- A boom under the wing of a 29 kg VTOL drone carries one lift rotor in front and a plug-in tail behind.
- Saddles and motor mount are seated for a 50 mm tube.
- Datum: front wing bolt, x forward.
- Wing bolts in 8 mm sleeves at 0 and -139; motor mount's at 793 and 845. All pass right through.
- Rotor axis: 819. Its three phase wires enter from above through a 14 mm bush.
- Controller inside: two M4 screws from below at 684 and 734.
- Cables from the wing enter on top round x = 94: pairs of 5 mm wires 19 mm ahead and behind, thin leads between. A bush with 1 mm walls keeps them off the tube's edges.
- Light lead: below, at 289, 6 mm bush.
- Tail collar: shoulder at -336, bonded 40 mm in, 3 mm dowel below at -316.
- Nose cap: shoulder at 959, screw below at 950.
- Load: 127 N up at the rotor.
- 60 a year.

The rotor's 127 N, 819 mm out, bends the tube with 104 N m at the front wing bolt. A 50 mm tube with a 0.8 mm wall has a modulus of 1497 mm3, so it sees 69 MPa, and 88 with the sleeve's two holes taken out. At 0.45 kg it is light. The weak point is the thin wall at the wing bolts, which also bends locally. I estimate up to 365 MPa there, still to be tested, and that rules out 6061. So it is 7075-T6.

The tube is sawn to 1295 mm, drilled in a jig and painted.

The cables enter through three 15 mm holes in line, 19 mm apart, each over its own pair or bundle. A single 25 mm hole would cut 60 degrees out of the top. These cut 35, and the stress beside them is about 84 MPa in place of 105. The controller's screws pass through 4.5 mm holes in the bottom, where they pull its feet against the wall for cooling.

The model, in CadQuery:

```python
"""Front boom. x = 0 lies 89 mm ahead of the brief's datum, the front wing bolt."""

import cadquery as cq

GLUE = 0.1  # bond line
SPAR_X = -60
REAR_X = -210
BLOCK_REACH, REAR_BLOCK_REACH = 29, 18  # from a spar to the bolts beside it
DUCT_X = 5
BOOM_D = 50
BOOM_WALL = 0.8
BOOM_NOSE = 895
FRONT_TUBE = (-425, BOOM_NOSE - BOOM_D / 2)
TAIL_TUBE = (-1120, -500)
COLLAR_PLUG = 40
DOWEL_D = 3
SLEEVE_HOLE = 8.2
BOOM_BOLTS = (SPAR_X - BLOCK_REACH, REAR_X - REAR_BLOCK_REACH)
BOOM_DUCT_D = 15
BOOM_DUCT_PITCH = 19
PHASE_D = 14
LIGHT_HOLE = 6
CAP_PLUG = 18
LIGHT_X = 200
ROTOR_X = 730
MOUNT_BOLT = 26
ESC_X = (620, -630)
SHOE_XS = (-25, 25)
CONE_PLUG = 35


def tube(d, wall, start, end, holes=()):
    """A tube along x. holes: (x, diameter, 1 for the top wall, -1 for the bottom one, 0 for both)."""
    part = cq.Workplane("YZ", origin=(start, 0, 0)).circle(d / 2).circle(d / 2 - wall).extrude(end - start)
    for x, hole, side in holes:
        part = part.cut(cq.Workplane("XY", origin=(x, 0, side * d)).circle(hole / 2).extrude(d, both=True))
    return part


DOWEL_XS = (FRONT_TUBE[0] + COLLAR_PLUG / 2, TAIL_TUBE[0] + CONE_PLUG / 2)


def motor_holes(x, controller):
    return [(x - MOUNT_BOLT, SLEEVE_HOLE, 0), (x + MOUNT_BOLT, SLEEVE_HOLE, 0), (x, PHASE_D, 1), *((controller + dx, 4.5, -1) for dx in SHOE_XS)]


CAP_SCREW_X = FRONT_TUBE[1] - CAP_PLUG / 2
BOOM_DUCTS = [k * BOOM_DUCT_PITCH for k in (-1, 0, 1)]
FRONT_BOOM_HOLES = [*motor_holes(ROTOR_X, ESC_X[0]), *((x, SLEEVE_HOLE, 0) for x in BOOM_BOLTS), *((DUCT_X + x, BOOM_DUCT_D, 1) for x in BOOM_DUCTS), (LIGHT_X, LIGHT_HOLE, -1),
                    (CAP_SCREW_X, 3.2, -1), (DOWEL_XS[0], DOWEL_D + GLUE, -1)]

result = tube(BOOM_D, BOOM_WALL, *FRONT_TUBE, FRONT_BOOM_HOLES)
```
